A welding robot's pedestal needs the upright between its two horizontal steel plates, 300 a year, for indoor welding shops. Measured from the centre of the lower plate's top face, the upper plate's underside lies 540 mm up; the lower plate is 470 mm square with M12 anchors at ±200 mm both ways, tightened from above, and the upper is 350 mm square with M16 through-threads at ±130 mm both ways, which need at least 3 mm of clear plate round them on the underside. The upright carries about 200 kg, a steady 700 N m of bending under which its top may tilt by no more than 0.05 mrad, up to 4 kN m of bending at its foot in hard braking, and 4.4 kN m of twist in a crash.

Tilt decides this part, not strength. I choose S235 square hollow section, 250 mm wide with an 8 mm wall, sawn square to 540 mm: it welds readily to both plates and needs no other machining.

Its second moment of area is about 7.1×10⁷ mm⁴, so 700 N m tilts the top by 7×10⁵×540/(210,000×7.1×10⁷) = 0.025 mrad, half the allowance. A 150 mm section with the same wall would tilt about 0.13 mrad. Braking stresses the foot to only 7 MPa, and the crash twist adds about 5 MPa of shear.

The 24 mm outer corner radius matters. It leaves 17 mm from each M16 centre to the column, or 9 mm from the thread's edge, enough for a 5 mm fillet weld and 4 mm of clear plate. A sharp corner would cut into the thread. Cold-formed tube of this size may come with any outer radius from 16 to 24 mm and up to 1.5 mm over its width (EN 10219-2). At worst the column then stands 4.6 mm from the thread's edge, and a 5 mm weld round the corner would leave none of the 3 mm needed. So at the upper plate the weld must run along the four flats only and stop at the corners, which keeps the 4.6 mm clear. Four welds 200 mm long with a 3.5 mm throat are enough: hard braking puts at most 4×10⁶/(250×200×3.5) = 23 MPa on them, and the crash twist 4.4×10⁶/(4×125×200×3.5) = 13 MPa. At the foot, the anchors stand 75 mm outside the column's faces, clear for a socket.

The part in build123d (millimetres):

```python
"""Column."""

from build123d import *

FLOOR_T = 20
TOP_T = 20
PEDESTAL_H = 580
COLUMN, COLUMN_WALL, COLUMN_R = 250, 8, 24
COLUMN_H = PEDESTAL_H - FLOOR_T - TOP_T
CUT = Mode.SUBTRACT

with BuildPart() as piece:
    with BuildSketch():
        RectangleRounded(COLUMN, COLUMN, COLUMN_R)
        RectangleRounded(COLUMN - 2 * COLUMN_WALL, COLUMN - 2 * COLUMN_WALL, COLUMN_R - COLUMN_WALL, mode=CUT)
    extrude(amount=COLUMN_H)

result = piece.part
```
